Please design the foot that holds a junction box on the main pipe of a fire monitor. Datum: a point on the box's back, z away from the pipe, mm.

The pipe's centre line is at z = -105. The pipe is 121 across with a 4 wall, in stainless 304, and curves gently there: its outer side has a radius of 185.5. The foot is welded to it, and the pipe must not be pierced, as it holds 1.6 MPa.

The box is 170 x 110 and weighs about 3 kg with its fittings; its middle lies 34 to one side of the datum, and its centre of mass at about z = 40. It sticks out sideways from the pipe. Two M8 screws come through its floor, 12 either side of the datum, across the pipe, and reach 13.5 below z = 0.

It stands in the rain and is painted with the pipe. One per monitor, 300 a year.

A block standing on edge is enough, since 3 kg acting 85 mm from the weld is only 2.5 N m. I cut it from 15 mm plate with the pipe's curve in its lower edge, and tap the screws into its upper edge. It is 304 like the pipe, so the weld joins like to like and doesn't rust under the paint.

The curve has a 60.55 mm radius, 0.05 mm over the pipe's. Along the pipe's own bend, 15 mm of thickness leaves a gap of only 0.15 mm at the faces, which the weld fills.

The screws set the other sizes. Fifteen millimetres leaves 3.5 mm of metal either side of an M8 thread, and a width of 42 mm leaves 5 mm beyond each. The threads are 17 mm deep for 13.5 mm of screw. With the block 44 mm high at its middle, the drilled holes end some 25 mm above the pipe.

The model, in FreeCAD:

```python
"""Box saddle."""

import math

import FreeCAD as App
import Part
from FreeCAD import Vector

COARSE = {2: 0.4, 3: 0.5, 4: 0.7, 5: 0.8, 6: 1, 8: 1.25, 10: 1.5, 12: 1.75}
PIPE_D = 121
BOX_OUT = 105
BOX_SADDLE_T = 15
BOX_SADDLE_W = 42
SADDLE_BOLTS = [Vector(side * 12, 0, 0) for side in (-1, 1)]
DOWN = Vector(0, 0, -1)


def drill(shape, places, d, depth):
    """A blind tapped hole is drilled three pitches deeper than its thread."""
    pitch = COARSE[d]
    tools = []
    for place in places:
        tools.append(Part.makeCylinder(d / 2, depth, place, DOWN))
        tools.append(Part.makeCylinder(round((d - pitch) * 20) / 40, depth + 3 * pitch, place, DOWN))
    return shape.cut(tools[0].multiFuse(tools[1:]))


def box_saddle_outline(y):
    x = BOX_SADDLE_W / 2
    radius = PIPE_D / 2 + 0.05
    z = -BOX_OUT + math.sqrt(radius**2 - x**2)
    left, right = Vector(-x, y, z), Vector(x, y, z)
    sides = Part.makePolygon([right, Vector(x, y, 0), Vector(-x, y, 0), left])
    saddle = Part.Arc(left, Vector(0, y, -BOX_OUT + radius), right).toShape()
    return Part.Face(Part.Wire(sides.Edges + [saddle]))


part = box_saddle_outline(-BOX_SADDLE_T / 2).extrude(Vector(0, BOX_SADDLE_T, 0))
part = drill(part, SADDLE_BOLTS, 8, 17)

result = part.removeSplitter()
Part.show(result)
```
